We need the upper housing of a hand-cranked yarn winder. Origin on the table top, z up.

- Base: bearing plane z = 33.5. Its rim, 120.3 × 82.3 mm at z = 24.5, must register inside. Screws of 2.9 mm come up 7 mm past the bearing plane at (-13, -26), (-46, 27), (32, -12.5), (32, 19.5).
- Rotor: vertical at (-18, 10), 18.5 mm across, with a 23 mm flange from z = 69 up. It must lift out. A bobbin's rim sweeps past at z = 74.4.
- Crank: 6 mm, along y = 10, z = 33.5, lying in open cradles at x = 4.6 to 7.6 and 58.5 to 62. Its gear, 55.4 mm across, turns at x = -12 to -5.
- Clamp bolt: M6 at (33.5, 0), 12 mm washer seated at z = 49, pressing down with 450 N. Its knob, 32.5 mm across, turns from z = 49 up. A retaining washer, 11 mm across, grips the bolt at z = 43.7 to 44.5. The hook below, 11.8 mm wide, x = 27 to 52.5, must stop at z = 43.5.
- Guide block: 13 mm wide at y = -26.5, top z = 42, sticking out at the left.

100,000 a year, no side cores, visible skin.

This piece closes the works, caps the crank's bearings and takes the clamp's push. I choose injection-moulded ABS with a 2 mm skin.

Under the washer sits an 18 mm pad, 4 mm thick. The washer presses on it with 450 N / 79 mm² = 5.7 MPa. A rim round its underside is the hook's stop at z = 43.5. Walls round the hook and a 3 mm cross rib carry the force to the base's bearing plane, so the screws stay out of it. The walls round the hook are thickest beneath the knob, which hides any sink marks.

A tower rises over the gear to z = 68.5, 5.9 mm below the bobbin's path. Its 28 mm hole lets the 18.5 mm rotor lift out.

Thin ribs hold the crank down in its cradles. The openings for crank and guide block run out to the lower rim, so the core forms them without slides. Four 6 mm bosses with 2.4 mm pilots take the screws.

The part in FreeCAD (millimetres):

```python
"""Cover."""

import FreeCAD as App
import Part
from FreeCAD import Vector
from math import cos, radians, sin, tan

WALL, RIB, FINE_RIB, DRAFT = 2, 1.5, 1, 0.6  # fine ribs stand behind the cover's glossy skin
ROD = 6  # crank and clamp bolt
BORE = ROD + 0.2
END_PLAY = 0.2
SKIRT_Z, BAND_H, BAND_OUT = 23, 4, 0.4
ROOF = [
    (41, -62, 62, -43, 43, 17, 17),
    (43.5, -59, 55, -36.5, 40.5, 15, 5),
    (46, -56, 41, -31, 38.5, 14, 2.5),
    (47.5, -54, 23, -27, 38, 14, 2.5),
    (48.5, -53, 11, -25, 37.5, 15, 6),
    (53, -48, 6, -20, 36, 18, 19),
    (60, -42.5, 4.5, -15, 33.5, 21, 22),
    (68.5, -39.5, 3.5, -11.5, 31.5, 21, 21),
]
EAVES, TOWER_Z, TOWER_HOLE = ROOF[0], ROOF[-1][0], 28
POST_X, POST_Y = -18, 10  # tower and crank lie off the middle, so that the crank passes the clamp
SEAT_Z = 33.5  # the crank's axis, and the plane in which cover and base bear on each other
LIP_X, LIP_Y, LIP_Z, LIP_OUT = -54.5, -18, 44, 0.7  # raised corner over the guide block
LUG_R = 3
LUG_TIP = (43, -2.5)
SCREWS = [(-13, -26), (-46, 27), (32, -12.5), (32, 19.5)]
PILOT = 2.4
BOSS_D = 6
CAP_W = 10
TONGUE_T = 3.5
DRIVE_MODULE = 1.25
Z_ROTOR = 12
ROTOR_SHIFT = 0.3
CROWN_HUB_L = 13
CROWN_X = POST_X + DRIVE_MODULE * (Z_ROTOR / 2 + ROTOR_SHIFT + 1.25)  # the roots of its teeth
SADDLE_X = CROWN_X + CROWN_HUB_L + END_PLAY
KNOB_X = 33.5
KNOB_Z = 49
KNOB_D = 32.5
WASHER_D = 12
PAD_Z, PAD_D, PAD_T, HOOK_STOP_Z = KNOB_Z, 18, 4, 43.5  # the raised seat under the knob
BULKHEAD_T = 3
HOOK_W = 12
HOOK_T = 7
HOOK_R = 5
HOOK_TAB = 6.5
HOOK_BACK = LUG_TIP[0] - LUG_R + 0.5 + HOOK_R + HOOK_T - KNOB_X  # from the bolt's axis to the outer face of the hook's back
HOOK_PLAY = 0.25
GUIDE_Y = -26.5
GUIDE_Z = 38.5
TAIL_X = -24
NOSE_X = -52.5
BLOCK_W = 13
BLOCK_TOP = 3.5
EAR_X = -32.5


def outline(z, x0, x1, y0, y1, left, right, inset=0):
    x0, x1, y0, y1 = x0 + inset, x1 - inset, y0 + inset, y1 - inset
    left, right = left - inset, right - inset
    corners = [
        (x1 - right, y0 + right, right, 270),
        (x1 - right, y1 - right, right, 0),
        (x0 + left, y1 - left, left, 90),
        (x0 + left, y0 + left, left, 180),
    ]
    edges = []
    last = Vector(x0 + left, y0, z)
    for x, y, r, angle in corners:
        start, middle, end = [
            Vector(x + r * cos(radians(a)), y + r * sin(radians(a)), z) for a in (angle, angle + 45, angle + 90)
        ]
        edges += [Part.LineSegment(last, start).toShape(), Part.Arc(start, middle, end).toShape()]
        last = end
    return Part.Wire(edges)


def rectangle(x0, x1, y0, y1, z):
    corners = [(x0, y0), (x1, y0), (x1, y1), (x0, y1), (x0, y0)]
    return Part.makePolygon([Vector(x, y, z) for x, y in corners])


def prism(x0, x1, y0, y1, z0, z1, taper=DRAFT):
    """A drafted block that has the given sizes at z0; a negative taper widens it toward z1."""
    d = abs(z1 - z0) * tan(radians(taper))
    ends = [rectangle(x0, x1, y0, y1, z0), rectangle(x0 + d, x1 - d, y0 + d, y1 - d, z1)]
    return Part.makeLoft(ends, True, True)


def peg(x, y, d, z0, z1, taper=DRAFT):
    """A drafted round boss or core that is d across at z0 and widens toward z1."""
    height = abs(z1 - z0)
    return Part.makeCone(
        d / 2, d / 2 + height * tan(radians(taper)), height, Vector(x, y, z0), Vector(0, 0, z1 - z0)
    )


def round_top(shape, radius):
    """Fillets all edges of the highest face."""
    top_face = max(shape.Faces, key=lambda face: face.CenterOfMass.z)
    return shape.makeFillet(radius, top_face.Edges)


def skirt(z0, z1, inset):
    """The cover's drafted outline, from z0 up to z1."""
    ends = [outline(z, *EAVES[1:], inset - (EAVES[0] - z) * tan(radians(1))) for z in (z0, z1)]
    return Part.makeLoft(ends, True, True)


def cover_body(inset=0):
    """The cover as a solid, or what lies so far inside its skin."""
    rows = [ROOF[0], *(tuple(p + (q - p) * t for p, q in zip(a, b)) for a, b in zip(ROOF, ROOF[1:]) for t in (0.25, 0.75)), ROOF[-1]]
    eaves = EAVES[0] - 0.9 * inset
    roof = Part.makeLoft([outline(z - 0.9 * inset, *sizes, inset) for z, *sizes in rows], True, False, False, 8)
    rim = outline(SKIRT_Z, *EAVES[1:], inset - (eaves - SKIRT_Z) * tan(radians(1)))
    sides = Part.makeLoft([rim, outline(eaves, *EAVES[1:], inset)], True, True)
    return roof.fuse(sides)


def well(z, grow=0, taper=DRAFT):
    """The shaft in which the hook slides, from the seat plane to z. It narrows upward unless the taper is negative."""
    gap = HOOK_PLAY + SEAT_Z * tan(radians(DRAFT)) + grow
    return prism(KNOB_X - HOOK_TAB - gap, KNOB_X + HOOK_BACK + gap, -HOOK_W / 2 - gap, HOOK_W / 2 + gap, SEAT_Z, z, taper)


def crank_way(z):
    """Room for the crank past the side of the well, from the seat plane to z."""
    return prism(KNOB_X - 15, KNOB_X + HOOK_BACK + 5, HOOK_W / 2, 2 * POST_Y - HOOK_W / 2, SEAT_Z, z, 3)


def bulkhead(z):
    """The rib under the knob, from screw to screw across the well and the crank, that carries the clamp's load."""
    (x, y0), (_, y1) = SCREWS[2:]
    return prism(x - BULKHEAD_T / 2, x + BULKHEAD_T / 2, y0, y1, SEAT_Z, z, -DRAFT)


def slot(x0, x1, y, z, length, d):
    """A slot along x, longer in y than its height d."""
    r, h = d / 2, (length - d) / 2
    a, b = Vector(x0, y - h, z - r), Vector(x0, y + h, z - r)
    c, e = Vector(x0, y + h, z + r), Vector(x0, y - h, z + r)
    wire = Part.Wire([
        Part.LineSegment(a, b).toShape(),
        Part.Arc(b, Vector(x0, y + h + r, z), c).toShape(),
        Part.LineSegment(c, e).toShape(),
        Part.Arc(e, Vector(x0, y - h - r, z), a).toShape(),
    ])
    return Part.Face(wire).extrude(Vector(x1 - x0, 0, 0))


def notches():
    """For the guide block, and for the crank and the tongue that carries it; all open to the cover's rim."""
    half, tongue, end_x = BLOCK_W / 2 + 0.2, CAP_W / 2 + 0.2, EAVES[2] + 2
    room = slot(SADDLE_X, end_x, POST_Y, SEAT_Z, BORE + 0.4, BORE).fuse(
        prism(EAVES[2] - TONGUE_T, end_x, POST_Y - tongue, POST_Y + tongue, SEAT_Z, SKIRT_Z, -DRAFT)
    )
    return [room, prism(TAIL_X + NOSE_X, TAIL_X + EAR_X + 3.5, GUIDE_Y - half, GUIDE_Y + half, GUIDE_Z + BLOCK_TOP + 0.2, SKIRT_Z, -2.5)]


top, end_x = TOWER_Z - WALL, EAVES[2]
inside = (
    well(top, BULKHEAD_T, -DRAFT)
    .common(peg(KNOB_X, 0, KNOB_D, SEAT_Z, top))  # thick only where the knob hides the sink marks
    .fuse(well(top, RIB, -DRAFT))
    .fuse(well(top, WALL, -DRAFT).common(crank_way(top)))
    .fuse(bulkhead(top))
    .cut(well(top))
    .cut(crank_way(SEAT_Z + ROD / 2 + 0.5))
)
for x, y in SCREWS:
    inside = inside.fuse(peg(x, y, BOSS_D, SEAT_Z, top)).cut(peg(x, y, PILOT, SEAT_Z, top, -DRAFT))
# caps of the crank's two bearings
inside = inside.fuse(prism(end_x - CAP_W, end_x, POST_Y - FINE_RIB / 2, POST_Y + FINE_RIB / 2, SEAT_Z + ROD / 2, top, -DRAFT))
for x in (SADDLE_X + 0.5, SADDLE_X + 0.5 + 3 * FINE_RIB):
    inside = inside.fuse(prism(x, x + FINE_RIB, POST_Y - CAP_W / 2, POST_Y + CAP_W / 2, SEAT_Z + ROD / 2 - 0.8, top, -DRAFT))
inside = inside.common(cover_body(WALL / 2))

lip = skirt(SKIRT_Z, LIP_Z, -LIP_OUT).common(prism(-70, LIP_X, -50, LIP_Y, SKIRT_Z, LIP_Z, 1))
lip = round_top(lip, 1)

cover = (
    round_top(cover_body(), 1.5)
    .fuse(skirt(SKIRT_Z, SKIRT_Z + BAND_H, -BAND_OUT))
    .fuse(lip)
    .cut(cover_body(WALL))
    .fuse(inside)
)
for notch in notches():
    cover = cover.cut(notch)
cover = (
    cover.cut(Part.makeCylinder(TOWER_HOLE / 2, 3, Vector(POST_X, POST_Y, TOWER_Z - 3)))
    .fuse(peg(KNOB_X, 0, PAD_D, PAD_Z, HOOK_STOP_Z))  # seat of the knob's washer, and the hook's upper stop
    .cut(peg(KNOB_X, 0, ROD + 0.6, PAD_Z, HOOK_STOP_Z))
    .cut(peg(KNOB_X, 0, WASHER_D + 0.3, PAD_Z - PAD_T, HOOK_STOP_Z))
    .removeSplitter()
)

result = cover
Part.show(result)
```
